- The body of a diver's hand control for two thrusters. The forefinger holds a trigger in, and the thumb turns a speed knob on top.
- Knob and trigger are sealed fittings, each with an M10 x 1 stud 8 mm long and a 16 mm hexagon that seats on an O-ring.
- A bow-shaped guard, 20 mm wide, stands round the trigger. It reaches from 15 mm below the trigger's axis to 29 mm above, and has two 3.4 mm holes, 9 mm apart, 23.5 mm above that axis.
- A 5 mm lead enters from below through an M12 x 1.5 gland with 7 mm of thread. Its cores run to both fittings.
- When not in use it hangs in a belt clip made for a 28 mm handle, 30 mm high, and must not slip down through it.
- The inside stays dry in sea water at 20 m (0.2 MPa).
- 20 a year.

The clip fixes the handle at 28 mm. I turn the body from 6061-T6 in one piece, so that only the three fittings need seals, and anodise it.

The head is wider, 35 mm, because of the trigger. Its hexagon is 18.5 mm across the corners and needs a flat that wide. On a 28 mm body such a flat would lie 10.5 mm from the axis, leaving 5.3 mm of thread above the bore for an 8 mm stud. On the 35 mm head the flat lies at 14.5 mm and leaves 9.2 mm. The step under the head also rests on the clip.

The head is 45 mm high and the flat runs its full height, so the 44 mm guard stands on it. Two blind M3 threads hold the guard without opening the dry bore.

A 10.5 mm bore carries the cores up from the gland's thread and stops 10 mm below the top, which is the knob's thread.

The part in build123d (millimetres):

```python
"""Hand grip. The thrusters run only while a finger holds the trigger in; the thumb sets their speed on the knob above it.
z runs up from the underside of the head; the trigger's axis lies at z = 15, and the trigger faces +x."""

import math
from build123d import *

PITCH = {3: 0.5, 4: 0.7, 5: 0.8, 6: 1, 8: 1.25}  # metric coarse
GRIP_D, GRIP_L, GRIP_HEAD_D, GRIP_HEAD_L, GRIP_FLAT = 28, 50, 35, 45, 14.5
GRIP_BORE, GRIP_ROOF, GRIP_THREAD = 10.5, 10, 10
TRIGGER_Z = 15
GUARD_HOLES, GUARD_THREAD = [(-4.5, 38.5), (4.5, 38.5)], 7  # y, z
X = Vector(1, 0, 0)
Z = Vector(0, 0, 1)
DOWN = (Align.CENTER, Align.CENTER, Align.MAX)
FRONT = Plane.XZ  # a sketch on it is drawn in x and z, and its offsets run toward -y


def rounded_corners(corners):
    """For each corner (u, v) or (u, v, radius) of a closed polygon: where its arc starts, its middle and its end."""
    points, arcs = [Vector(*c[:2]) for c in corners], []
    for k, (corner, p) in enumerate(zip(corners, points)):
        r = corner[2] if len(corner) > 2 else 0
        back, on = (points[k - 1] - p).normalized(), (points[(k + 1) % len(points)] - p).normalized()
        half = math.radians(back.get_angle(on)) / 2
        arcs.append((p + back * r / math.tan(half), p + (back + on).normalized() * (r / math.sin(half) - r), p + on * r / math.tan(half)) if r else (p, p, p))
    return arcs


def outline(plane, corners):
    """A sketch of straight sides with rounded corners."""
    arcs = rounded_corners(corners)
    with BuildSketch(plane) as sketch:
        with BuildLine():
            for (start, middle, end), (following, _, _) in zip(arcs, arcs[1:] + arcs[:1]):
                if (end - start).length > 1e-6:
                    ThreePointArc(start, middle, end)
                if (following - end).length > 1e-6:
                    Line(end, following)
        make_face()
    return sketch.sketch


def panel(plane, u0, u1, v0, v1, r=0):
    return outline(plane, [(u0, v0, r), (u1, v0, r), (u1, v1, r), (u0, v1, r)])


def facing(point, normal):
    """A place on a face; holes and screws go in against its normal."""
    return Plane(point, z_dir=normal).location


def hole(d, depth):
    Cylinder(d / 2, depth, align=DOWN, mode=Mode.SUBTRACT)


def drilled_depth(m, thread):
    return thread + 1.7 * PITCH[m]


def blind_thread(m, thread):
    hole(m, thread)
    hole(m - PITCH[m], drilled_depth(m, thread))


GRIP_OUTSIDE = [(GRIP_D / 2 - 1, -GRIP_L), (GRIP_D / 2, 1 - GRIP_L), (GRIP_D / 2, 0), (GRIP_HEAD_D / 2 - 0.5, 0), (GRIP_HEAD_D / 2, 0.5), (GRIP_HEAD_D / 2, GRIP_HEAD_L - 1), (GRIP_HEAD_D / 2 - 1, GRIP_HEAD_L)]
TRIGGER_PLACE, GRIP_FOOT = facing((GRIP_FLAT, 0, TRIGGER_Z), X), facing((0, 0, -GRIP_L), -Z)
GUARD_PLACES = [facing((GRIP_FLAT, y, z), X) for y, z in GUARD_HOLES]

with BuildPart() as grip:
    revolve(outline(FRONT, [(0, -GRIP_L), *GRIP_OUTSIDE, (0, GRIP_HEAD_L)]), Axis.Z)
    extrude(panel(Plane.YZ.offset(GRIP_FLAT), -GRIP_D, GRIP_D, 0, GRIP_HEAD_L), GRIP_D, mode=Mode.SUBTRACT)
    with Locations(GRIP_FOOT):
        hole(12, GRIP_THREAD)
        hole(GRIP_BORE, GRIP_L + GRIP_HEAD_L - GRIP_ROOF)
    with Locations((0, 0, GRIP_HEAD_L)):
        hole(10, GRIP_ROOF)
    with Locations(TRIGGER_PLACE):
        hole(10, GRIP_FLAT)
    with Locations(*GUARD_PLACES):
        blind_thread(3, GUARD_THREAD)

result = grip.part
```
